An arch-shaped yoke lifts one corner of a moving deck. Two 8 mm steel plates form it; this part lies on the outside of each and stiffens it against bending in its own plane.

Datum: the middle of the hinge line at the arch's feet; x across, y up.

- The plate's band is 75 mm wide. Limbs run from 233 to 308 either side of the middle, from y = -24; the top edge is at 532, with 45 degree shoulders. From x = -30 to 30 that edge is notched down to 523, under a jam nut 46 mm across flats.
- M10 screws pass at (±24, 496), (±58, 477), (±58, 515), (±216, 436), and at ±270.5 at heights 0, 143 and 288.
- Screw heads 18 mm across sit on one plate at (±246.5, 0) and (±294.5, 0), and their M10 nuts, 18.5 mm across corners, on the other. All must stay free.
- The yoke takes 20 kN along it and 7 kN sideways at y = 592.
- The plates' section modulus is 15 cm³. A pair of these must add at least 6 between the screws.
- 240 a year, indoors.

Stiffness in its own plane comes from depth, so the part follows the plate's band and stops 4 mm inside each edge. That leaves 67 mm. A pair 5 mm thick adds 2 × 5 × 67²/6 = 7.5 cm³, half as much again as the plates have. Under the notch the part is flush with the plate and 62 mm deep, and a pair still adds 2 × 5 × 62²/6 = 6.4 cm³.

Metal on the band's middle line does little in bending. Slots 20 mm wide there take weight out and leave 7.3 cm³, so they cost 3 percent. There are four on each side, two in the limb and two round the shoulder.

At each foot the sheet narrows to a tongue 24 mm wide. It passes between the two large screw heads with 3 mm on either side, or between their nuts with 2.8, and still reaches the M10 screw at the hinge. Below y = 16 a pair so misses the 6 cm³: the tongues add only 2 × 5 × 24²/6 = 1.0. The plates bear the foot's moment of up to 570 N m alone there. At y = 0 two 12 mm holes and one of 10.5 leave them 8.9 of their 15 cm³, so it bends them at 570/8.9 = 64 MPa. To meet the 6 cm³, the sheet must keep its 67 mm down to y = -16 and lie under the large heads and nuts instead of between them, with 12 mm holes for their screws, which must then be 10 mm longer.

It is S355 like a structural plate should be at this load, cut flat by laser. Fourteen 10.5 mm holes are plain clearance, because clamping friction carries the load across.

CAD program (build123d, mm):

```python
"""Arch doubler."""

from math import radians, tan
from build123d import *

CLEAR = {3: 3.4, 4: 4.5, 5: 5.5, 6: 6.6, 8: 9, 10: 10.5, 12: 13.5, 16: 17.5}
DOUBLER_T = 5
LIMB_IN = 233
LIMB_W = 75
ARCH_TOP = 532
SHOULDER = 112
LIMB_X, ARCH_Y = LIMB_IN + LIMB_W / 2, ARCH_TOP - LIMB_W / 2  # middle line of the arch, with its 45 degree shoulders
ARCH_R, DOUBLER_INSET, NOTCH = 62, 4, (30, 523)
SPACER_SCREWS = [(216, 436), (LIMB_X, 288), (LIMB_X, 143)]
CROWN_SCREWS = [(side * x, y) for x, y in ((58, 515), (58, 477), (24, 496)) for side in (1, -1)]


def outline(*corners):
    """A polygon; a third number rounds that corner."""
    with BuildSketch(mode=Mode.PRIVATE) as shape:
        Polygon(*[corner[:2] for corner in corners], align=None)
        for corner in corners:
            if len(corner) == 3:
                fillet(shape.vertices().sort_by_distance((*corner[:2], 0))[0], corner[2])
    return shape.sketch


def about_y(*half):
    return [*half, *[(-x, y, *r) for x, y, *r in reversed(half)]]


def holes(places, d):
    """Round holes in the sketch that is being drawn."""
    with Locations(*places):
        Circle(d / 2, mode=Mode.SUBTRACT)


def arch_edge(out):
    """Shoulder and crown corner of the line that runs this far outside the arch's middle line."""
    slant = out * tan(radians(22.5))
    return [(LIMB_X + out, ARCH_Y - SHOULDER + slant, ARCH_R), (LIMB_X - SHOULDER + slant, ARCH_Y + out, ARCH_R)]


def arch_outline(half_width, foot):
    """The whole arch from the corners of one limb's end."""
    top = ARCH_Y + half_width
    half = [*arch_edge(-half_width)[::-1], *foot, *arch_edge(half_width), (NOTCH[0] + top - NOTCH[1], top, 3), (*NOTCH, 3)]
    return outline(*about_y(*half))


ARCH_SCREWS = [*CROWN_SCREWS, *[(side * x, y) for side in (1, -1) for x, y in SPACER_SCREWS]]
LIMB_SCREWS = [(side * LIMB_X, 0) for side in (1, -1)]

half, tongue = LIMB_W / 2 - DOUBLER_INSET, 12
foot = [(-half, 16, 8), (-tongue, 10, 6), (-tongue, -16, 8), (tongue, -16, 8), (tongue, 10, 6), (half, 16, 8)]
with BuildPart() as doubler:
    with BuildSketch():
        add(arch_outline(half, [(LIMB_X + x, y, r) for x, y, r in foot]))
        holes(ARCH_SCREWS + LIMB_SCREWS, CLEAR[10])
        for side in (1, -1):
            with Locations((side * LIMB_X, 72), (side * LIMB_X, 215)):
                RectangleRounded(20, 54, 2, mode=Mode.SUBTRACT)
            for slot in ([(261, 334, 2), (261, 372, 40), (240, 393, 2), (254, 407, 2), (281, 380, 55), (281, 334, 2)],
                         [(103, 504, 2), (160, 504, 55), (189, 475, 2), (175, 461, 2), (152, 484, 40), (103, 484, 2)]):
                add(outline(*[(side * x, y, r) for x, y, r in slot]), mode=Mode.SUBTRACT)
    extrude(amount=DOUBLER_T)

result = doubler.part
```
